The lift motor of a robot hangs through the underside of the forearm. It needs a cover that keeps fingers and dust off the motor and its leads.

Datum: the motor's axis at the arm's flat underside.

- Motor: 66 mm across, reaching 67 mm below the arm, screw heads included
- Leads: up to 3.5 mm thick, hanging 43 mm behind the axis, within 20° to either side
- Arm underside: flat, 92 mm wide, may be tapped
- A gear ring 80 mm across stands 78 mm ahead of the axis; the cover must not touch it
- The arm swings fast, so the cover must stay tight and light
- Visible from all sides; 600 a year, indoors

The cover is a deep, thin cup in plain view. At 600 a year a simple mould pays, so it is injection-moulded in ABS with 2 mm walls.

The motor reaches 33 mm forward and the leads about 45 mm back. I therefore set the can's axis 7 mm behind the motor's, and one round barrel clears both. The barrel is 86 mm across at the top and 70 mm deep, which leaves about 1.3 mm under the motor's screw heads. It tapers by 0.6° a side to leave the mould.

A square skirt, 89 mm wide and 16 mm deep, gives corners for four M3 screws outside the barrel. Its front face stops 0.5 mm short of the gear ring. The screws sit in moulded wells with 2 mm floors, so the heads are sunk and short screws reach the arm.

The part in build123d (millimetres):

```python
"""Motor can. The origin is on the can's own axis, 7 mm behind the motor's, at the arm's underside; the can hangs toward -z."""

import math
from build123d import *

THIN_WALL = 2
DRAFT = math.tan(math.radians(1))
WELL_D = 6.2
BOSS_D = 10
HEAD_DRAFT = math.tan(math.radians(0.6))
CAN_D = 86
CAN_H = 70
SKIRT_W, SKIRT_H, CAN_SCREW = 89, 16, 39
UP = (0, 0, 1)
STAND = (Align.CENTER, Align.CENTER, Align.MIN)
CLEAR = {3: 3.4, 4: 4.5, 5: 5.5, 10: 11}


def aim(point, along, back=0.0):
    """The place of a screw or drill whose -z points along the hole, so far back from its mouth."""
    return Plane(Vector(point) - Vector(along) * back, z_dir=-Vector(along)).location


def can_body(wall):
    """The lift motor's can, hanging from z = 0, or with a wall the room in it."""
    rise = 1 if wall else 0
    with BuildPart() as body:
        with BuildSketch(Plane.XY.offset(rise)):
            RectangleRounded(SKIRT_W - 2 * wall, SKIRT_W - 2 * wall, 5 - wall)
        extrude(amount=-(SKIRT_H - wall + rise), taper=1)
        with Locations((0, 0, -1)):
            Cone(CAN_D / 2 - wall - CAN_H * HEAD_DRAFT, CAN_D / 2 - wall, CAN_H - wall - 1, align=(Align.CENTER, Align.CENTER, Align.MAX))
        fillet(body.edges().sort_by(Axis.Z)[0], 4 - wall)
    return body.part


def screw_well(depth):
    """A moulded well for an M3 head, with a floor one wall thick on z = 0."""
    with BuildPart() as well:
        Cone(CLEAR[3] / 2, CLEAR[3] / 2 + THIN_WALL * DRAFT, THIN_WALL, align=STAND)
        with Locations((0, 0, THIN_WALL)):
            Cone(WELL_D / 2, WELL_D / 2 + depth * DRAFT, depth, align=STAND)
    return well.part


def can_room():
    with BuildPart() as room:
        add(can_body(THIN_WALL))
        with BuildSketch(Plane.XY.offset(-SKIRT_H)):
            with GridLocations(2 * CAN_SCREW + 20, 2 * CAN_SCREW + 20, 2, 2):
                RectangleRounded(20 + BOSS_D, 20 + BOSS_D, BOSS_D / 2)
        extrude(amount=SKIRT_H, taper=1, mode=Mode.SUBTRACT)
    return room.part


def can_wells():
    return [aim((x, y, 0), UP) * screw_well(SKIRT_H) for x in (-CAN_SCREW, CAN_SCREW) for y in (-CAN_SCREW, CAN_SCREW)]


with BuildPart() as can:
    add(can_body(0))
    add(can_room(), mode=Mode.SUBTRACT)
    add(can_wells(), mode=Mode.SUBTRACT)

result = can.part
```
